- Rain shell over a drone's avionics; it lifts off for service. Datum: ground under the middle; x to the rear, y across, z up, in mm.
- Four posts, tapped M4, with tops at (−172, ±120, 692.6) and (−300, ±85, 637.6).
- Two antennas, 24 across with M6 studs, stand at (−242, ±146, 709).
- Underneath: a lid to z 635, with lead loops to z 648.
- Behind: the tank's face at x −142, and a deck at z 572.6. The deck's sills, at y ±161, rise to z 600 from x −194 to −142.
- Below: a housing whose rim runs, in side view, through (−420, 560), (−248, 618) and (−202, 538).
- Ahead: a propeller sweeps to x −366 at about z 630.
- Sun, rain and spray. 300 a year.

ASA keeps its colour and toughness in sunlight, and moulding forms the turrets, wells and cut-outs in one shot. The wall is 2.5 mm.

The nose slopes back at 43° from upright. At the propeller's height it has receded to about x −326, some 40 mm behind the blade tips. The roof stands near z 705, well above the lead loops, and falls slightly to both sides so that water runs off. The rear wall is at x −146, which leaves 4 mm to the tank, and comes down to just above the deck.

Two turrets, 45 mm across at the top, lift the antennas to z 709, just clear of the roof. Each has a 6.6 mm hole for the stud. The four screws sit in tapered wells whose floors rest on the posts, so tightening them doesn't bend the roof. Notches at the sides clear the deck's sills, and the lower edge follows the housing's rim. All of it draws upward.

The part in CadQuery (millimetres):

```python
"""Front cover."""

from math import cos, radians, sin, tan

import cadquery as cq

WALL = 2.5  # of covers and housings
SHEET, BEND_R = 1.9, 2  # aluminium sheet and its inner bend radius
CLEAR = {3: 3.4, 4: 4.5, 5: 5.5, 6: 6.6}
BEAM_H = 44.45
BEAM_Z = 548.5
BEAM_TOP = BEAM_Z + BEAM_H / 2
DECK_TOP = BEAM_TOP + SHEET
DECK_HALF = 161
SILL_END = 194
HANGER_L = 45
FRONT_POSTS = [(-172, 120, 120), (-300, 85, 65)]  # x, y and length
SKIRT_Z, FLOOR_Z = 538, BEAM_TOP - HANGER_L
FRONT_COVER = [((0, 0, SKIRT_Z), 0, -90), ((0, 184, 618), 90, 1.5), ((0, 184, 618), 90, 19), ((-248, 184, 618), 127, 29), ((-360, 120, 580), 174, 43), ((0, 140, 704), 90, 88.5), ((-146, 0, 608), 0, 1)]
FRONT_RIM = [(-420, 560), (-248, 618), (-202, SKIRT_Z)]  # where the cover meets the nose housing
FRONT_NOTCH = [(-198, 512), (-191, 602), (-120, 606), (-120, 512)]
TURRET = (-242, 146)
TURRET_D = 45
TURRET_TOP = 709
TURRET_BLEND = 3
NOTCH_R = 12
SCREW_WELL_D = 10
SIDES = (-1, 1)


def on_both_sides(x, y, z):
    """A workplane at height z with a point on either side of y = 0."""
    return cq.Workplane("XY", origin=(0, 0, z)).pushPoints([(x, side * y) for side in SIDES])


def faceted(facets, inset=0):
    """A body that is symmetric about y = 0, cut from a block facet by facet."""
    body = cq.Workplane("XY", origin=(0, 0, BEAM_Z)).box(1000, 600, 800)
    for (x, y, z), bearing, lean in facets:
        for side in SIDES if bearing % 180 else (1,):
            turn, rise = radians(side * bearing), radians(lean)
            normal = cq.Vector(cos(rise) * cos(turn), cos(rise) * sin(turn), sin(rise))
            plane = cq.Plane(origin=(x, side * y, z), normal=normal)
            body = body.cut(cq.Workplane(plane).workplane(offset=-inset).rect(3000, 3000).extrude(2000))
    return body


def slope(rise, angle):
    return rise * tan(radians(angle))


def side_cut(points, half_width):
    """What lies under a line in the side view."""
    profile = [(points[0][0], FLOOR_Z - 20), *points, (points[-1][0], FLOOR_Z - 20)]
    return cq.Workplane("XZ").polyline(profile).close().extrude(half_width, both=True)


def softened(facets, inset):
    """A faceted cover with its creases rounded; its room runs out through the bottom."""
    (x, y, z), bearing, lean = facets[0]
    shape = faceted([((x, y, z - 2 * inset), bearing, lean), *facets[1:]], inset)
    return shape.edges().filter(lambda edge: edge.Center().z > z + 0.1).fillet(WALL + 1 - inset)


def front_cover_body(inset):
    top = TURRET_TOP - inset
    turret = cq.Solid.makeCone(TURRET_D / 2 - inset + slope(100, 2), TURRET_D / 2 - inset, 100)
    body = softened(FRONT_COVER, inset).union(on_both_sides(*TURRET, top - 100).eachpoint(turret, True))

    # the seams where the turrets rise out of the cover
    reach = TURRET_D / 2 + slope(100, 2)
    right, left = [
        cq.selectors.BoxSelector(
            (TURRET[0] - reach, side * TURRET[1] - reach, top - 100),
            (TURRET[0] + reach, side * TURRET[1] + reach, top - 1),
            boundingbox=True,
        )
        for side in SIDES
    ]
    body = body.edges(right + left).fillet(TURRET_BLEND + inset)

    # wells for the cover's screws; their floors rest on the posts
    well = cq.Solid.makeCone(SCREW_WELL_D / 2 + inset, SCREW_WELL_D / 2 + inset + slope(40, 3), 40)
    for x, y, length in FRONT_POSTS:
        body = body.cut(on_both_sides(x, y, DECK_TOP + length + WALL - inset).eachpoint(well, True))
    return body


cover = front_cover_body(0).cut(front_cover_body(WALL))
cover = cover.cut(side_cut(FRONT_RIM, 200))
for side in SIDES:
    notch = (
        cq.Workplane("XZ")
        .workplane(offset=side * (DECK_HALF - SHEET - BEND_R))
        .polyline(FRONT_NOTCH)
        .close()
        .extrude(side * 40)
        .edges("|Y")
        .fillet(NOTCH_R)
    )
    cover = cover.cut(notch)
cover = cover.cut(side_cut([(-SILL_END + 20, DECK_TOP + 0.4), (FRONT_NOTCH[2][0], DECK_TOP + 0.4)], DECK_HALF))  # the rear wall comes down to the deck
for x, y, length in FRONT_POSTS:
    cover = cover.cut(on_both_sides(x, y, DECK_TOP + length).circle(CLEAR[4] / 2).extrude(1.5 * WALL, both=True))
cover = cover.cut(on_both_sides(*TURRET, TURRET_TOP).circle(CLEAR[6] / 2).extrude(1.5 * WALL, both=True))

result = cover
```
